A slide finds its home position when a small optical sensor, looking up, sees this part pass over it.

- Mount: the flat right side of the moving saddle, with two M3 threads 21 mm apart along the travel. Their line is the datum.
- Sensor: its top lies 18.3 mm below that line, and its beam is centred 4.5 mm out from the saddle's side. It sees a surface up to 15 mm away. At the sensor's end of the travel, the midpoint between the two threads stops 19 mm short of the beam's centre.
- The switching point must be adjustable by at least 5 mm each way along the travel.
- It moves at 500 mm/s in dry indoor air and carries no load.
- 200 a year are needed.

The sensor looks for light coming back, so the flag's lower edge is its working face. A bar 7.5 mm thick covers the beam's centre at 4.5 mm with metal on both sides. A thin sheet against the saddle would miss it.

The lower edge hangs 10 mm below the screws. That leaves 8.3 mm to the sensor, well inside its 15 mm range and with ample running clearance.

Two slots, 14.5 x 3.4 mm, let the bar shift about 5.7 mm each way on its M3 screws. They leave 6.5 mm of metal between them and 7.25 mm at each end, within a length of 50 mm.

The adjustment sets that length. A bar of 42 mm has room for the slots, but with the screws in the middle of them its end passes the beam's centre by only 21 - 19 = 2 mm before the saddle stops, so the switching point can be set only 2 mm later, not 5 mm; set back further, such a bar never reaches the beam and the slide finds no home. At 50 mm the bar passes the beam's centre by 25 - 19 = 6 mm, and still by 1 mm when set back by 5 mm.

Stainless 303 mills easily and stays bright without a coating that could dull the reflection. The part is a plain bar with slots, tumbled and passivated.

CAD program (CadQuery, mm):

```python
"""Flag."""

import cadquery as cq

CLEARANCE = {2: 2.4, 3: 3.4, 4: 4.5, 5: 5.5}

FLAG_L = 50  # set back by 5, the bar still passes the beam's centre by 1
FLAG_T = 7.5
FLAG_LOW = -10
FLAG_HIGH = 4.5
FLAG_SCREWS, FLAG_SLOT_L = (-10.5, 10.5), 14.5

result = (
    cq.Workplane("XY", origin=(0, (FLAG_LOW + FLAG_HIGH) / 2, 0))
    .box(FLAG_L, FLAG_HIGH - FLAG_LOW, FLAG_T, centered=(True, True, False))
    .edges("|Z")
    .fillet(0.5)
    .cut(
        cq.Workplane("XY")
        .pushPoints([(x, 0) for x in FLAG_SCREWS])
        .slot2D(FLAG_SLOT_L, CLEARANCE[3])
        .extrude(FLAG_T)
    )
)
```
